A recess in the sole of a prosthetic foot gives access to two screws. It needs a cover that keeps mud out, stays in while walking, and comes out with a screwdriver at service.

Heights are above the tread.

- Recess: a rounded rectangle in firm foam, 27.7 × 44.7 mm with 8.9 mm corners at 4.2 mm height. The walls open downwards by 1 degree a side.
- Groove in the wall: centred 4.2 mm up, 0.6 mm deep, with flanks sloping at 35 degrees to the wall.
- Screw heads: 14 mm across, 24 mm apart along the long side. They reach down to 4.9 mm.
- Spring washers of 18 mm lie above, from 9.3 mm up.
- The user may walk barefoot on it, so it must not stand proud.
- 3,000 a year.

Rubber can be wider than its hole and still go in, so it seals and holds without a fastener. The plug is 28.3 × 45.3 mm, 0.3 mm a side over the recess at the groove's height. A bead with sloping flanks stands 0.6 mm out from it and snaps into the groove.

It starts 0.5 mm above the tread, so that it doesn't stand proud, and is 6 mm high, which ends it below the washers. A slot-shaped hollow, 18 × 42 mm, clears both heads. The floor under them is 2 mm thick, with 2.4 mm of air above it. The hollow opens by 1 degree to release its core.

A notch in one long edge, 6 mm wide and 2 mm deep, takes the screwdriver. The outer edges have 1 mm chamfers, so the plug starts easily. The mould parts on the bead's crest.

The model, in FreeCAD:

```python
"""Sole plug. Shuts the bolts' recess: wider than it, with a bead, hollowed under the heads, and notched for a screwdriver. The foot's tread is at z = 0"""

import math

import FreeCAD as App
import Part
from FreeCAD import Vector

LARGE, SMALL = 25, 22
HEEL_Z = -58
RECESS_PLAY, RECESS_DRAFT = 0.7, 1  # the recess's play at its top, round the steel plate above the spring washers, and its draft
BEAD_ABOVE, BEAD_H, BEAD_W = 4.2, 0.6, 2.4  # the ring that keeps the plug in, above the tread
KEEL_UNDER = {LARGE: -44, SMALL: -39}
RECESS_SIDE = RECESS_PLAY + (KEEL_UNDER[LARGE] - HEEL_Z - BEAD_ABOVE) * math.tan(math.radians(RECESS_DRAFT))  # out from the plate, at the plug's bead
BOLT_Y = 12
DISC_D = 18
PLATE_W = 26
PLATE_L = 43
PLATE_CORNER = 8
PLUG_H, PLUG_SKIN, PLUG_GRIP, PLUG_SUNK = 6, 2, 0.3, 0.5
PRY_NOTCH = (2, 3, 1.5)  # its depth, half width and height


def rounded_wire(centres, radius, z):
    """Equal arcs round the centres, counterclockwise from +x, joined by straight lines."""
    turn = 360 / len(centres)
    arcs = [Part.makeCircle(radius, Vector(x, y, z), Vector(0, 0, 1), i * turn, (i + 1) * turn)
            for i, (x, y) in enumerate(centres)]
    edges = []
    for arc, following in zip(arcs, arcs[1:] + arcs[:1]):
        start = arc.valueAt(arc.LastParameter)
        end = following.valueAt(following.FirstParameter)
        edges += [arc, Part.makeLine(start, end)]
    return Part.Wire(edges)


def plate_plan(z, grown=0):
    x, y = PLATE_W / 2 - PLATE_CORNER, PLATE_L / 2 - PLATE_CORNER
    return rounded_wire([(x, y), (-x, y), (-x, -y), (x, -y)], PLATE_CORNER + grown, z)


def bolt_slot(z, grown=0):
    return rounded_wire([(0, BOLT_Y), (0, -BOLT_Y)], DISC_D / 2 + grown, z)


def bead(z, grown=0):
    """A ring with sloping flanks, on the plug and as a groove in the recess."""
    crest = RECESS_SIDE + BEAD_H + grown
    foot = crest - BEAD_W / 2 * math.tan(math.radians(35))
    return Part.makeLoft([plate_plan(z - BEAD_W / 2, foot),
                          plate_plan(z, crest),
                          plate_plan(z + BEAD_W / 2, foot)], True, True)


side, ring = RECESS_SIDE + PLUG_GRIP, bead(BEAD_ABOVE, PLUG_GRIP)
plug = Part.Face(plate_plan(PLUG_SUNK, side)).extrude(Vector(0, 0, PLUG_H))
rims = [e for e in plug.Edges if abs(e.CenterOfMass.z - PLUG_SUNK - PLUG_H / 2) > PLUG_H / 4]
plug = plug.makeChamfer(1, rims)
plug = plug.fuse(ring).removeSplitter()

hollow_z = PLUG_SUNK + PLUG_SKIN
hollow = Part.makeLoft([bolt_slot(hollow_z),
                        bolt_slot(hollow_z + PLUG_H, PLUG_H * math.tan(math.radians(RECESS_DRAFT)))], True, True)
plug = plug.cut(hollow)

depth, half_width, height = PRY_NOTCH
notch = Part.makeBox(2 * depth, 2 * half_width, 2 * height,
                     Vector(PLATE_W / 2 + side - depth, -half_width, PLUG_SUNK - height))
plug = plug.cut(notch)

result = plug
Part.show(result)
```
